At the top of a cabinet's frame, one part bridges two uprights, each 20 mm wide and 40 mm from front to back, and carries the neck and head. From its centre, the uprights' M6 threads lie 104 mm to each side and 10 mm to front and back. The neck stands in the middle on a 48 mm tube end that reaches 5 mm below its flange; its M5 threads lie 52 mm to each side and 12 mm to front and back, and a 5 mm pin, 30 mm back and 52 mm to the right, must set its direction. Two ties to the back wall need M4 threads 40 mm back and 88 mm to each side. A visitor may lean on the head with 200 N. The part enters sideways through an opening 258 mm wide, whose round top leaves 183 mm at the part's height; 300 a year.

A lean of 200 N at the middle of a 208 mm span is a bending job, made worse by the hole for the neck. A flat 3 mm sheet of aluminium 5052-H32, 116 mm wide, would sag about 2 mm even without that hole. With both long edges folded 20 mm down, it sags less than 0.1 mm, and the stress is 10,400 N mm / 620 mm³ = 17 MPa.

The 48.3 mm centre hole takes the tube's end as a pilot. A 5 mm hole holds the pin that clocks the neck, and two 5.4 mm holes take M4 clinch nuts for the ties, since their screws come from above. The screws for uprights and neck have plain clearance holes.

Laser cutting puts nearly all the holes in one blank, and two folds finish the shape; only the pin's hole is drilled, for its press fit.

CAD program (CadQuery, mm):

```python
"""Shoulder plate, drawn upside down: x points right, y back, and z down from its top face."""

import cadquery as cq

SPACER_Y = 88
FRAME_T = 2
SHOULDER_T = 3
SHEET_CORNER = 3
BEND_R = {FRAME_T: 2, SHOULDER_T: 4}
PROFILE_T = 20
PORT_X = 10
UPRIGHT_Y = 104  # from the centre to each upright's axis
FRAME_W = 2 * UPRIGHT_Y + PROFILE_T
SHOULDER_W, SHOULDER_LIP = 116, 20
PIN_D = 5
TUBE_HOLE = 48.3
FLANGE_REACH, HEAD_SCREW_Y, NECK_SCREW_X = 52, 30, 12  # from the centre: the neck's screws and pin sideways, the pin to the back, the screws to front and back
NECK_SCREWS = [(sx * NECK_SCREW_X, sy * FLANGE_REACH) for sx in (-1, 1) for sy in (-1, 1)]
NECK_PIN = (HEAD_SCREW_Y, FLANGE_REACH)  # to the back and right; clocks the neck by a free hole of its flange
BRACKET_X = (31, 40, 62)
CLEAR = {4: 4.5, 5: 5.5, 6: 6.6}
CLINCH = {4: (5.4, 7.9), 5: (6.4, 8.7)}  # hole, body

BRACKET_SCREWS = [(BRACKET_X[1], s * SPACER_Y) for s in (-1, 1)]


def shoulder_holes():
    return [*[(x, y, CLEAR[6]) for x in (-UPRIGHT_Y, UPRIGHT_Y) for y in (-PORT_X, PORT_X)], *[(y, x, CLEAR[5]) for x, y in NECK_SCREWS],
            *[(y, x, CLINCH[4][0]) for x, y in BRACKET_SCREWS], (0, 0, TUBE_HOLE)]


width = SHOULDER_W
length = FRAME_W
thickness = SHOULDER_T
lip = SHOULDER_LIP
holes = shoulder_holes() + [(*NECK_PIN[::-1], PIN_D)]

t, r = thickness, BEND_R[thickness]
inside = (
    cq.Workplane("XY", origin=(0, 0, t))
    .box(length, width - 2 * t, lip, centered=(True, True, False))
    .edges("|X and <Z")
    .fillet(r)
)
sheet = (
    cq.Workplane("XY")
    .box(length, width, lip, centered=(True, True, False))
    .edges("|X and <Z")
    .fillet(r + t)
    .cut(inside)
)
sheet = sheet.edges("|Y").edges(">Z").fillet(SHEET_CORNER)
for x, y, d in holes:
    sheet = sheet.cut(cq.Workplane("XY").center(x, y).circle(d / 2).extrude(t))

result = sheet
```
